Please design the upper pivot that hangs a steel plate on the scissor linkage of a book rack. The plate must be held tight on the pivot while the links turn freely.

From the back, the stack is: link 1.21 mm, nylon washer 1 mm, link 1.21 mm, nylon spacer 2.3 mm, plate 0.91 mm. At the rack's ends a second 2.3 mm spacer replaces one link and the 1 mm washer. The links have 5.5 mm holes, the washers and spacers 5.3 mm, and the plate 4 mm. Links and plate carry 0.06 mm of paint on every face, also in the holes.

A hand push can put 20 N across the pivot. The plate's upright sheet stands as little as 8.6 mm from the axis, on the front side. The line allows no adjustment of the joint. Quantity: 240,000 a year.

A joint that is tight on one piece and free on the others, with no adjustment, suits a shouldered rivet. The shoulder sets the running room and the tail clamps the plate.

The shoulder is 5.2 mm in diameter and 6.22 mm long. The bare stack behind the plate is 5.72 mm, and paint on four link faces adds 0.24 mm, so 0.26 mm of end play remains. With the second spacer it is 0.29 mm.

The 3.7 mm tail passes the plate's painted hole with 0.18 mm to spare. The plate rests on a ledge 0.6 mm wide, and the tail is rolled out to 5.8 mm over it. A hollow tail rolls with much less force than a solid one, and 8.6 mm to the upright leaves room for the tool.

The rivet is cold headed from C10C steel and brass plated. Its head is 9.5 mm across and 1.5 mm thick. At 20 N the tail sees only 2 MPa in shear. Bending counts for more: the rear link pushes 5.5 mm behind the plate, which puts about 22 MPa on the 3.7 mm section, still little for this steel.

The part in OpenSCAD (millimetres):

```openscad
// Top rivet.

$fn = 96;

SHEET = 0.91;
LINK_T = 1.21;
SPACER_T = 2.3;
SHIM_T = 1;
PLAY = 0.1;  // at each running face; the coat takes 0.06 of it
FRONT_Y = SPACER_T + 2 * PLAY;
SEAT_Y = FRONT_Y + LINK_T;  // the back of a front link
REAR_Y = SEAT_Y + SHIM_T + 2 * PLAY;
BACK_Y = REAR_Y + LINK_T;
HEAD_Y = BACK_Y + PLAY;
HEAD_D = 9.5;
HEAD_H = 1.5;
HEAD_R = 0.4;
SHOULDER_D = 5.2;
SHOULDER_R = 0.2;
TAIL_D = 3.7;
HOLLOW_D = 2.8;
HOLLOW_CONE = 0.6;
CLINCH_D = 5.8;  // as wide as the tail rolls without splitting
CLINCH_H = 0.6;
TOP_RIVET = [HEAD_Y, SHEET];

// Points of an arc about c, from angle a to angle b.
function arc(c, r, a, b) =
    let (n = ceil($fn * abs(b - a) / 360))
    [for (i = [0:n]) let (t = a + (b - a) * i / n) c + r * [cos(t), sin(t)]];

// A rivet as set, from under its head toward +z.
module rivet(shoulder, grip) {
    face = shoulder + grip;
    half = (CLINCH_D - HOLLOW_D) / 4;
    roll_r = (half * half + CLINCH_H * CLINCH_H) / (2 * CLINCH_H);
    roll_a = asin((roll_r - CLINCH_H) / roll_r);

    rotate_extrude()
        polygon(concat(
            // head
            [[0, -HEAD_H]],
            arc([HEAD_D / 2 - HEAD_R, HEAD_R - HEAD_H], HEAD_R, -90, 0),
            arc([HEAD_D / 2 - HEAD_R, -HEAD_R], HEAD_R, 0, 90),
            // shoulder
            arc([SHOULDER_D / 2 + SHOULDER_R, SHOULDER_R], SHOULDER_R, 270, 180),
            [[SHOULDER_D / 2, shoulder]],
            // tail
            [[TAIL_D / 2, shoulder], [TAIL_D / 2, face]],
            // roll
            arc([(HOLLOW_D + CLINCH_D) / 4, face + CLINCH_H - roll_r],
                roll_r, roll_a, 180 - roll_a),
            // hollow
            [[0, face - HOLLOW_CONE]]
        ));
}

rivet(TOP_RIVET[0], TOP_RIVET[1]);
```
